Each tooth of a servo motor's stator needs an insulating piece over each end that carries the bends of a coil of 68 turns of 1.0 mm wire, built up to 7 mm high. Take heights from the iron's end face and distances from the motor's axis. The tooth is 15 mm wide from 58.5 to 72.5 mm, with a shoe inside, 24.6 mm wide, that reaches the 112 mm bore and whose back slopes from 58.5 mm at the tooth to 56 mm at its tips; slot insulation 0.25 mm thick stands 2.5 mm up along its sides. The iron has 2 mm square holes at 74.4 mm, 5 mm either side of the tooth's centre line. Above the same two points, at the rear end, 1.2 mm pins hold the wire's ends and reach up to 14 mm. A ring board, through which they pass, rests there at 11.5 mm, with a 1.6 mm locating hole at 73.3 mm on the centre line. The winding reaches about 125 °C. 240,000 a year.

The piece guides the wire, insulates it and locates a board, so it is moulded, in flame-retardant PBT with 30% glass for the heat. One shape serves both ends, so one mould does.

A cap 3.5 mm high covers the tooth's end. It is as wide as the iron, so the slot insulation passes on either side, and its top edges are rounded to 1.5 mm for the wire. It is hollowed from below to a 1.6 mm skin.

Two cheeks, 22 and 26 mm wide, keep the coil in place. They stand 11.5 mm high, 1 mm above the wire's 10.5 mm, and carry the board. A 1.3 mm peg enters the board's hole.

Two posts, 3.4 mm thick at the top, take the pins in holes 4 mm deep. Notches in the outer cheek above them let the wire out. Below, two feet 3 mm long plug into the iron and stop the piece turning while it is wound.

The part in build123d (millimetres):

```python
"""Bobbin half."""

import math
from build123d import *

STATOR_BORE, TOOTH_W = 112, 15
SLOT_FLOOR, SHOE_ROOT, SHOE_TIP, SHOE_W = 72.5, 58.5, 56, 24.6
BOBBIN_CAP, BOBBIN_CHEEK, BOBBIN_H, BOBBIN_DRAFT, CHEEK_W = 3.5, 1.6, 11.5, 0.55, (22, 26)
PEG_D, PEG_H, PEG_AT = 1.3, 3.5, SLOT_FLOOR + BOBBIN_CHEEK / 2  # the peg enters the ring board before the pins do
COIL_PINS = ((74.4, 5), (74.4, -5))
COIL_PIN_D = 1.2
COIL_PIN_DEPTH = 4
PIN_POST_D = 3.4
PIN_POST_H = 8.5
FOOT_D = 1.9
FOOT_H = 3
COIL_BEND_R = 1.5
ON_BASE = (Align.CENTER, Align.CENTER, Align.MIN)


def slope(degrees):
    return math.tan(math.radians(degrees))


def outline(points, plane=Plane.XY):
    """A closed sketch through (x, y) points; a third number rounds that corner."""
    turning = sum(a[0] * b[1] - b[0] * a[1] for a, b in zip(points, [*points[1:], points[0]]))
    with BuildSketch(plane) as sketch:
        Polygon(*[p[:2] for p in (points if turning > 0 else points[::-1])], align=None)
        for x, y, radius in (p for p in points if len(p) == 3):
            fillet(sketch.vertices().sort_by_distance((x, y, 0))[0], radius)
    return sketch.sketch


def drilled(places, diameter, z0, z1):
    """Plain cylinders along z, to cut holes or to add a peg."""
    with BuildPart() as holes:
        with Locations(*[(x, y, min(z0, z1)) for x, y in places]):
            Cylinder(diameter / 2, abs(z1 - z0), align=ON_BASE)
    return holes.part


def tapered(places, diameter, z0, z1, lean):
    """Round bosses or core pins, of that diameter at their free end z1 and wider toward z0."""
    root = diameter / 2 + abs(z1 - z0) * slope(lean)
    with BuildPart() as pins:
        with Locations(*[(x, y, min(z0, z1)) for x, y in places]):
            Cone(*((root, diameter / 2) if z1 > z0 else (diameter / 2, root)), abs(z1 - z0), align=ON_BASE)
    return pins.part


SHOE_LEAN = math.degrees(math.atan2(SHOE_ROOT - SHOE_TIP, (SHOE_W - TOOTH_W) / 2))

tooth, reach = TOOTH_W / 2, CHEEK_W[0] / 2
shoe = [(STATOR_BORE / 2 - 5, reach), (SHOE_ROOT - (reach - tooth) * slope(SHOE_LEAN), reach), (SHOE_ROOT, tooth)]
with BuildPart() as bobbin:
    # two cheeks keep the coil's end
    with BuildSketch():
        add(outline([*shoe, *[(x, -y) for x, y in shoe[::-1]]]))
        Circle(STATOR_BORE / 2 + 0.3, mode=Mode.SUBTRACT)
        with Locations((PEG_AT, 0)):
            Rectangle(BOBBIN_CHEEK, CHEEK_W[1])
    extrude(amount=BOBBIN_H, taper=BOBBIN_DRAFT)
    # the cap over the tooth's end
    extrude(outline([(-tooth, 0), (tooth, 0), (tooth, BOBBIN_CAP, COIL_BEND_R), (-tooth, BOBBIN_CAP, COIL_BEND_R)], Plane.YZ.offset(SHOE_ROOT - 0.5)), SLOT_FLOOR - SHOE_ROOT + 1, dir=(1, 0, 0))
    with BuildSketch():
        with Locations(((SHOE_ROOT + SLOT_FLOOR) / 2, 0)):
            RectangleRounded(SLOT_FLOOR - SHOE_ROOT - 1, TOOTH_W - 2 * BOBBIN_CHEEK, 0.8)
    extrude(amount=BOBBIN_CAP - BOBBIN_CHEEK, taper=1, mode=Mode.SUBTRACT)
    # a post for each pin, with a notch for the wire above it and a foot in the stack below
    for _, y in COIL_PINS:
        extrude(outline([(y - 2, PIN_POST_H), (y + 2, PIN_POST_H), (y + 2.2, BOBBIN_H), (y - 2.2, BOBBIN_H)], Plane.YZ.offset(PEG_AT)), BOBBIN_CHEEK, both=True, mode=Mode.SUBTRACT)
    add(tapered(COIL_PINS, PIN_POST_D, 0, PIN_POST_H, BOBBIN_DRAFT))
    add(drilled(COIL_PINS, COIL_PIN_D, PIN_POST_H - COIL_PIN_DEPTH, PIN_POST_H), mode=Mode.SUBTRACT)
    add(tapered(COIL_PINS, FOOT_D - 0.1, 0, -FOOT_H, 1))
    add(drilled([(PEG_AT, 0)], PEG_D, BOBBIN_H, BOBBIN_H + PEG_H))
    chamfer([*bobbin.edges().group_by(Axis.Z)[0], *bobbin.edges().group_by(Axis.Z)[-1]], 0.3)

result = bobbin.part
```
